- One of two brackets that hold a robot's swinging brush unit on its frame plate. 40 a year.
- Datum: the middle of its foot, on the plate's top face; x across the robot, y forward, z up.
- Plate: 8 mm thick, M8 threads at x = ±10 mm, y = 0.
- Brush unit: a 20 mm thick eye plate lies against the side at x = -20 mm, held by M8 bolts along x at y = ±12 mm, z = 33.5 mm.
- The carrier tube's axis lies 93 mm ahead of those bolts and 45 mm below them. Half the unit's weight and half the lift cylinder's push act there, about 240 N.
- It stands in a notch of the covers, 42 mm along x and 45 mm along y.
- Brush spray and rain.

The two pairs of bolts cross inside this part, and that shapes it. The screws to the plate run through the middle, at y = 0, and the bolts to the eye pass in front of and behind them, at y = ±12 mm. With 9 mm holes, 3 mm of metal is left between them.

So it is a plain block of 6061-T6, 40 × 44 × 61 mm, milled and then drilled in a jig. The same block fits left and right. It leaves 1 mm to the notch at each side, and 0.5 mm at front and rear.

At the tube, 240 N on a lever of at most 103 mm gives 25 N m. The cross bolts, 24 mm apart, take that as about 1 kN each, which is light for M8. At 61 mm high, standard M8 × 70 screws go through the block and fill the plate's 8 mm of thread.

The part in OpenSCAD (millimetres):

```openscad
// Brush mount.

$fn = 96;

BOTH = [1, -1];
COVER_WALL = 2.5;
SKIRT_TOP_Z = 229;
SUPPORT_TOP = SKIRT_TOP_Z - COVER_WALL;
MOUNT_SIZE = [40, 44, 61];
MOUNT_CORNER = 4;
MOUNT_BOLT_Z = 260;
MOUNT_CROSS = 24;
MOUNT_SPAN = 20;
CLEARANCE = 9; // M8
eps = 0.01;

module mount_holes() {
    for (k = BOTH)
        translate([k * MOUNT_SPAN / 2, 0, -eps])
            cylinder(d = CLEARANCE, h = MOUNT_SIZE[2] + 2 * eps);
}

module mount_cross_holes() {
    for (k = BOTH)
        translate([0, k * MOUNT_CROSS / 2, MOUNT_BOLT_Z - SUPPORT_TOP])
            rotate([0, 90, 0])
                cylinder(d = CLEARANCE, h = MOUNT_SIZE[0] + 2 * eps, center = true);
}

module mount_outline() {
    offset(r = MOUNT_CORNER)
        square([MOUNT_SIZE[0] - 2 * MOUNT_CORNER, MOUNT_SIZE[1] - 2 * MOUNT_CORNER], center = true);
}

module mount() {
    difference() {
        linear_extrude(height = MOUNT_SIZE[2])
            mount_outline();
        mount_holes();
        mount_cross_holes();
    }
}

mount();
```
